On top of a drone's mast sits a round GPS unit with a compass inside. We need the piece that joins the two, 2,000 a year.

The mast is a tube, 4 mm outside, and is bonded in from below with epoxy. The unit weighs 26 g. Its underside is flat over the middle 42 mm and is stuck down with double-sided tape, square to the mast. Full thrust and landings load it with up to 4 g, about 1 N in any direction.

Keep the weight down, because it sits at the end of a long thin mast, and use nothing that would disturb the compass.

The compass rules out steel, and every surface is round about one axis, so this is a turned part in aluminium 6061-T6.

The platform is 28 mm across. That gives the tape 616 mm² for a load of 1 N and stays well inside the unit's 42 mm flat. Its rim is only 2 mm thick, to save weight.

The mast enters a 4.1 mm socket, 10 mm deep: two and a half tube diameters keep the unit square, and 0.05 mm all round is left for the epoxy. The boss around it is 8 mm across, a wall of nearly 2 mm. A cone widens it to 14 mm under the platform, so the thin disc does not meet the boss in a sharp corner. The whole piece is 14 mm high and weighs about 5 g.

The part in FreeCAD (millimetres):

```python
"""Mast cup."""

import FreeCAD as App
import Part
from FreeCAD import Vector

mast_d = 4
mast_socket, cup_d, cup_h = 10, 28, 14

mast_cup_side = [(3.5, 0), (4, 0.5), (4, cup_h - 5), (7, cup_h - 2), (cup_d / 2, cup_h - 2), (cup_d / 2, cup_h)]
mast_bore = mast_d + 0.1


def make_mast_cup():
    points = [Vector(x, 0, z) for x, z in [(0, 0), *mast_cup_side, (0, cup_h)]]
    profile = Part.Face(Part.makePolygon(points + points[:1]))
    cup = profile.revolve(Vector(0, 0, 0), Vector(0, 0, 1), 360)
    return cup.cut(Part.makeCylinder(mast_bore / 2, mast_socket))


result = make_mast_cup()
Part.show(result)
```
